- Holds the change gears of a milling machine's feed, on the left of its knee.
- Datum: the feed motor's axis and flange face. "Out" is sideways from the axis, "back" is from the face; mm.
- Knee's side face: 168 out, with 1 mm gasket card. Its opening: 140 below to 141 above, 22 to 418 back. Its six M10 threads: 6 and 430 back; 155 and 20 above, 115 below.
- Bearings' inner faces: 67 and 365 back.
- Bearings 15 x 35 x 11: 90 out, level; 149.4 out, 59.4 below; 230.5 out, 37.7 below; 207.2 out, 49.3 above.
- Bearings 20 x 47 x 14: 123.2 out, 81.5 above.
- Idler stud, 25: 152.1 out, 27.8 above.
- Selector racks, 12: 293 out, 5 above; 315 out, 53 below; 315 out, 71 above. Two counter racks, 12, enter the front wall only: 265 out, 5 above; 315 out, 25 below.
- Oil pump's foot: 120 under the first shaft, centred 332 back.
- Oil jet G1/4, in the rear wall: 70 out, 43 above.
- Selector's guide, on the front wall: four M8, 202 and 280 out, 93 above and 83 below.
- In the roof: two M6 screws for the clutches' brushes, 210 out, 110 and 146 back; lead gland M12, 260 out, 128 back; oil filler G3/4, 295 out, 290 back.
- Cover, 8 mm steel on a 1 mm rubber gasket: on the outer face, 335 out.
- Gear force 1.4 kN. Oil inside, coolant outside.
- 300 a year.

Three of the five shafts lie inside the knee, the first 79 mm past the joint. So the two bearing walls and the floor run on through the flange into the opening. The box is built and run on the bench, then put in whole.

Iron suits this shape: sand casting forms walls, flange and pump foot in one piece, and 300 a year repay the pattern. It is parted at the flange, with 1.2° of draft. One core leaves the room open on both sides, so gears go in from either. A second core forms the gap behind the racks' boss, which stands 91 mm off the flange and would lock the pattern in the sand.

Bearing forces are small: on the smallest seats, 1400 / (35 x 11) is about 3.6 MPa. The end walls, 18 to 22 mm thick, are set by the bearings and the circlip grooves behind them. Each pair of seats shares one axis, so no shaft binds in its bearings.

Two gear pairs mesh across the joint. Six M10 screws hold the flange, and two 8 mm dowels are reamed through box and knee once those gears run well. Long bores in the rear wall guide the racks.

Ten M8 screws hold the cover, at most 106 mm apart along floor and roof and 120 mm up the end walls. At 2 MPa on 12 mm of rubber, 24 N/mm, a strip of the plate 40 mm wide bows 24 x 106⁴ / (384 x 210000 x 40 x 8³ / 12) = 0.02 mm between two screws on the floor, and 0.05 mm on the end walls, where the rubber is up to 18 mm wide. The rubber is squeezed by 0.2 mm, so it stays pressed. With a screw at each corner only, 316 mm apart along the floor, where oil stands, the plate would bow 1.7 mm and let go of it.

Floor and roof are 12 mm thick, which would leave 2 mm on each side of an M8 thread. So their threads sit in bosses 20 mm thick, which stand 8 mm into the room, clear of gears and forks. The designer of cover and gasket is asked for six more 9 mm holes in each, and for four round ears on the gasket, 20 mm wide, to cover the bosses.

The model, in FreeCAD:

```python
"""Feed box. The feed motor's axis is at x = -30, z = -305, and its flange face at y = -490; out is -x, back is +y, up is +z."""

import FreeCAD as App
import Part
from FreeCAD import Vector
import math


def point(axis, at, along):
    """The point at `along` on a line parallel to axis; at: the two other coordinates, in the order x, y, z."""
    k = "xyz".index(axis)
    return Vector(*at[:k], along, *at[k:])


def grid(us, vs):
    return [(u, v) for u in us for v in vs]


def outline(axis, corners, along):
    """A closed wire across axis, through corners (u, v) or (u, v, radius)."""
    points = [point(axis, c[:2], along) for c in corners]
    runs = []
    for i, corner in enumerate(points):
        r = corners[i][2] if len(corners[i]) == 3 else 0
        if not r:
            runs.append([corner])
            continue
        before = (points[i - 1] - corner).normalize()
        after = (points[(i + 1) % len(points)] - corner).normalize()
        half = before.getAngle(after) / 2
        reach = r / math.tan(half)
        middle = corner + (before + after).normalize() * (r / math.sin(half) - r)
        runs.append([corner + before * reach, middle, corner + after * reach])
    edges = []
    for run, following in zip(runs, runs[1:] + runs[:1]):
        if len(run) == 3:
            edges.append(Part.Arc(*run).toShape())
        edges.append(Part.makeLine(run[-1], following[0]))
    return Part.Wire(edges)


def box_corners(u0, u1, v0, v1, r=0):
    return [(u0, v0, r), (u1, v0, r), (u1, v1, r), (u0, v1, r)]


def prism(axis, corners, start, end):
    """Extrudes an outline along an axis; it is drawn in the two other coordinates, in the order x, y, z."""
    return Part.Face(outline(axis, corners, start)).extrude(point(axis, (0, 0), end - start))


def drawn(u0, u1, v0, v1, r, start, parting):
    """A cast wall along x: the rounded rectangle lies in the parting, and narrows by the draft toward start."""
    inset = (parting - start) * math.tan(math.radians(DRAFT))
    narrow = box_corners(u0 + inset, u1 - inset, v0 + inset, v1 - inset, r - inset)
    wide = box_corners(u0, u1, v0, v1, r)
    return Part.makeLoft([outline("x", narrow, start), outline("x", wide, parting)], True, True)


def block(x0, x1, y0, y1, z0, z1):
    return Part.makeBox(x1 - x0, y1 - y0, z1 - z0, Vector(x0, y0, z0))


def bosses(axis, spots, d, start, end):
    """Cylinders along an axis, one at each spot."""
    way = point(axis, (0, 0), 1)
    return [Part.makeCylinder(d / 2, abs(end - start), point(axis, at, min(start, end)), way) for at in spots]


def holes(shape, axis, spots, d, start, end):
    return shape.cut(bosses(axis, spots, d, start, end))


def beside(centre, distance, angle):
    """A shaft's place (x, z) from its neighbour's; the angle counts from +z toward +x."""
    return (centre[0] + distance * math.sin(math.radians(angle)), centre[1] + distance * math.cos(math.radians(angle)))


def bearing_of(to, centre):
    return math.degrees(math.atan2(to[0] - centre[0], to[1] - centre[1]))


def between(first, a, second, b, side):
    """The place of a shaft that lies a from the first and b from the second."""
    c = math.dist(first, second)
    return beside(first, a, bearing_of(second, first) + side * math.degrees(math.acos((a * a + c * c - b * b) / (2 * a * c))))


def centres(module, pair):
    return module * sum(pair) / 2


def tapped(shape, axis, spots, d, face, into, depth=None):
    """Blind threads from a face; into is 1 or -1 along the axis."""
    return holes(shape, axis, spots, d, face, face + into * (depth or 2.5 * d))


CAST_OFFSET = 2  # from the rear wall, as cast, to the inner face of its bearings, which circlips locate
DRAFT, SMALL_STOCK, STOCK, HEAVY_STOCK = 1.2, 2.5, 4, 6  # on castings: degrees, and what is machined off small, middle and large ones
BORE_CIRCLIPS = {35: (37, 1.5), 47: (49.5, 1.75), 62: (65, 2)}  # DIN 472: groove, thickness
BEARINGS = {"6202": (15, 35, 11), "6204": (20, 47, 14), "6305": (25, 62, 17), "6208": (40, 80, 18), "6211": (55, 100, 21), "6311": (55, 120, 29)}
G14 = 13.16
G34 = 26.44
DOWEL = (8, 30)
FIRST_PAIRS = [(29, 55), (34, 50), (24, 60)]  # module 2; the drivers slide
RANGE_PAIRS = [(18, 72), (60, 30)]  # module 2; the driven gears slide
OIL_SCREWS = grid((0,), (-16, 16))
OIL_CAM_Z = 120
FEED_INPUT, FEED_OUTPUT = (24, 66), (18, 72)
RAPID_TRAIN, RAPID_CENTRES = (42, 26, 35), 88  # two meshes against the feed's four, so that rapid and feed run the same way
FEED_SECOND_PAIRS = [(35, 49), (50, 34), (23, 61)]  # module 2; the drivers slide here too
FEED_MOTOR_AT = (-30, -305)
FEED_1 = beside(FEED_MOTOR_AT, centres(2, FEED_INPUT), -90)
FEED_2 = beside(FEED_1, centres(2, FIRST_PAIRS[0]), -135)
FEED_3 = beside(FEED_2, centres(2, FEED_SECOND_PAIRS[0]), -75)
FEED_4 = beside(FEED_3, centres(2, RANGE_PAIRS[0]), 15)
FEED_5 = between(FEED_4, centres(2, FEED_OUTPUT), FEED_1, RAPID_CENTRES, -1)
RAPID_IDLER = between(FEED_1, centres(2, RAPID_TRAIN[:2]), FEED_5, centres(2, RAPID_TRAIN[1:]), -1)
FEED_ROOM, FEED_WALL, FEED_BOX_X, FEED_BOX_Z = (-423, -125), 18, -365, (-441, -158)
MAGNET_Y = -362
FEED_FLANGE = (-215, -199)
FEED_FLANGE_OUTLINE = (-498, -47, -456, -125, 12)
FEED_ENDS, FEED_INSIDE_Z, RACK_PLUG_Y = (FEED_ROOM[0] - FEED_WALL, FEED_ROOM[1] + FEED_WALL), (-429, -170), -50
FEED_CAST_ROOM = (FEED_ROOM[0], FEED_ROOM[1] + CAST_OFFSET)
FEED_SEATS = [(at, "6202") for at in (FEED_1, FEED_2, FEED_3, FEED_4)] + [(FEED_5, "6204")]
RACK_BOSS_X = -306
FEED_SPIGOT = box_corners(FEED_ENDS[0] - STOCK, FEED_ENDS[1] + STOCK, FEED_BOX_Z[0] - 1, -178)  # stays as cast when the flange is faced
FEED_PUMP_Y = -158
FEED_OIL_PORT = (-100, -262)
BRUSH_SCREWS = grid((-240,), (MAGNET_Y - 18, MAGNET_Y + 18))
CLUTCH_GLAND = (-290, MAGNET_Y)
FEED_DIAL_AT = (-345, -300)
RACK_D = 12
RACK_PAIRS = [(90, 22, 50), (180, 58, 30), (0, 66, 38)]  # angle about the dial's axis, radius of the fork's rack and of its counter rack
FORK_RACKS, COUNTER_RACKS = ([beside(FEED_DIAL_AT, pair[k], pair[0]) for pair in RACK_PAIRS] for k in (1, 2))
SELECTOR_SCREWS = grid((-310, -232), (-388, -212))
FEED_BOX_SCREWS = grid((-484, -60), (-150, -285, -420))
FEED_BOX_DOWELS, FEED_FILLER = [(-484, -185), (-60, -395)], (-325, -200)
COVER_BOSS = (20, 24)  # diameter and length; floor and roof alone are too thin for M8
FEED_COVER_BOSSES = grid((-327, -221), (FEED_BOX_Z[0] + COVER_BOSS[0] / 2, FEED_BOX_Z[1] - COVER_BOSS[0] / 2))
FEED_COVER_SCREWS = grid((FEED_ROOM[0] - FEED_WALL / 2, FEED_ROOM[1] + FEED_WALL / 2), (-180, -300, -420)) + FEED_COVER_BOSSES  # close enough to keep the rubber pressed


def feed_box_casting():
    """The outside, parted at the flange's face; the room's core forms the bearing walls and the floor that reach into the knee, a second core the gap behind the racks' boss."""
    face, front, rear = FEED_FLANGE[1] + STOCK, FEED_ENDS[0] - SMALL_STOCK, FEED_ENDS[1] + SMALL_STOCK
    box = drawn(front - STOCK, rear + STOCK, FEED_BOX_Z[0] - STOCK, FEED_BOX_Z[1] + STOCK, 10, FEED_BOX_X - STOCK, face)
    box = box.fuse(drawn(rear - 10, RACK_PLUG_Y + HEAVY_STOCK, -378, -214, 14, FEED_BOX_X + 2, RACK_BOSS_X))
    box = box.fuse(drawn(*FEED_FLANGE_OUTLINE, FEED_FLANGE[0], face))
    for span in ((front, FEED_CAST_ROOM[0]), (FEED_CAST_ROOM[1], rear)):
        box = box.fuse(prism("y", [(face, FEED_BOX_Z[0]), (-58, FEED_BOX_Z[0], 10), (-58, -290, 20), (-125, -180, 20), (face, -180)], *span))
    box = box.fuse(block(face, -70, front, rear, FEED_BOX_Z[0], FEED_INSIDE_Z[0]))
    box = box.fuse(block(FEED_1[0] - 38, -70, FEED_PUMP_Y - 22, FEED_PUMP_Y + 22, FEED_INSIDE_Z[0], FEED_1[1] - OIL_CAM_Z + SMALL_STOCK))
    box = box.fuse(bosses("y", [FEED_OIL_PORT], 26, FEED_ROOM[1] - 1, FEED_CAST_ROOM[1]))
    return box.removeSplitter()


def feed_box_room():
    face = FEED_FLANGE[1] + STOCK
    room = prism("x", box_corners(*FEED_CAST_ROOM, *FEED_INSIDE_Z, 4), FEED_BOX_X - STOCK, face)
    wheel_room = prism("y", [(FEED_FLANGE[0], -176), (FEED_FLANGE[1], -156), (face, -156), (face, -176)], *FEED_CAST_ROOM)  # room for the output wheel
    cover_bosses = bosses("x", FEED_COVER_BOSSES, COVER_BOSS[0], FEED_BOX_X - STOCK, FEED_BOX_X + COVER_BOSS[1])
    return room.fuse(wheel_room).cut(cover_bosses).removeSplitter()


front, rear = FEED_ENDS
box = feed_box_casting().cut(feed_box_room())
# cover face, flange, both end faces and the oil pump's pad
box = box.cut(block(FEED_BOX_X - STOCK, FEED_BOX_X, -600, 0, -600, 0))
facing = block(FEED_FLANGE[1], FEED_FLANGE[1] + STOCK, -600, 0, -600, 0)
box = box.cut(facing.cut(prism("x", FEED_SPIGOT, FEED_FLANGE[1], 0)))
box = box.cut(block(FEED_BOX_X, FEED_FLANGE[0] - 1, front - 10, front, -600, 0))
box = box.cut(block(FEED_BOX_X, RACK_BOSS_X + 1, RACK_PLUG_Y, 0, -600, 0))
box = box.cut(block(FEED_1[0] - 39, -60, FEED_PUMP_Y - 27, FEED_ROOM[1] - 3, FEED_1[1] - OIL_CAM_Z, FEED_1[1] - OIL_CAM_Z + STOCK))
box = box.removeSplitter()
for at, number in FEED_SEATS:
    _, d, width = BEARINGS[number]
    groove, thick = BORE_CIRCLIPS[d]
    for wall, out in zip(FEED_ROOM, (-1, 1)):
        box = holes(box, "y", [at], d, wall, wall + out * 30)
        box = holes(box, "y", [at], groove, wall + out * width, wall + out * (width + thick + 0.1))
box = holes(box, "y", FORK_RACKS + COUNTER_RACKS[:2], RACK_D + 1, front, FEED_ROOM[0])
box = holes(box, "y", FORK_RACKS, RACK_D, FEED_ROOM[1], RACK_PLUG_Y)
box = tapped(box, "y", FORK_RACKS, 14, RACK_PLUG_Y, -1, 14)  # these plugs end the racks' stroke
box = holes(box, "y", SELECTOR_SCREWS, 8, front, FEED_ROOM[0])
box = holes(box, "y", [FEED_OIL_PORT], G14, FEED_ROOM[1] - 1, rear + STOCK)
box = holes(box, "x", FEED_BOX_SCREWS, 11, *FEED_FLANGE)
box = holes(box, "x", FEED_BOX_DOWELS, DOWEL[0], *FEED_FLANGE)
box = holes(box, "y", [RAPID_IDLER], 25, front - STOCK, FEED_ROOM[0])
box = tapped(box, "x", FEED_COVER_SCREWS, 8, FEED_BOX_X, 1)
box = holes(box, "z", [(FEED_1[0] + x, FEED_PUMP_Y + y) for x, y in OIL_SCREWS], 6, FEED_BOX_Z[0], FEED_1[1] - OIL_CAM_Z)
for spots, d, seat in ((BRUSH_SCREWS, 6.6, 14), ([CLUTCH_GLAND], 12, 25), ([FEED_FILLER], G34, 36)):
    box = holes(box, "z", spots, d, FEED_INSIDE_Z[1], FEED_BOX_Z[1])
    box = holes(box, "z", spots, seat, FEED_BOX_Z[1], FEED_BOX_Z[1] + 2 * STOCK)

result = box.removeSplitter()
Part.show(result)
```
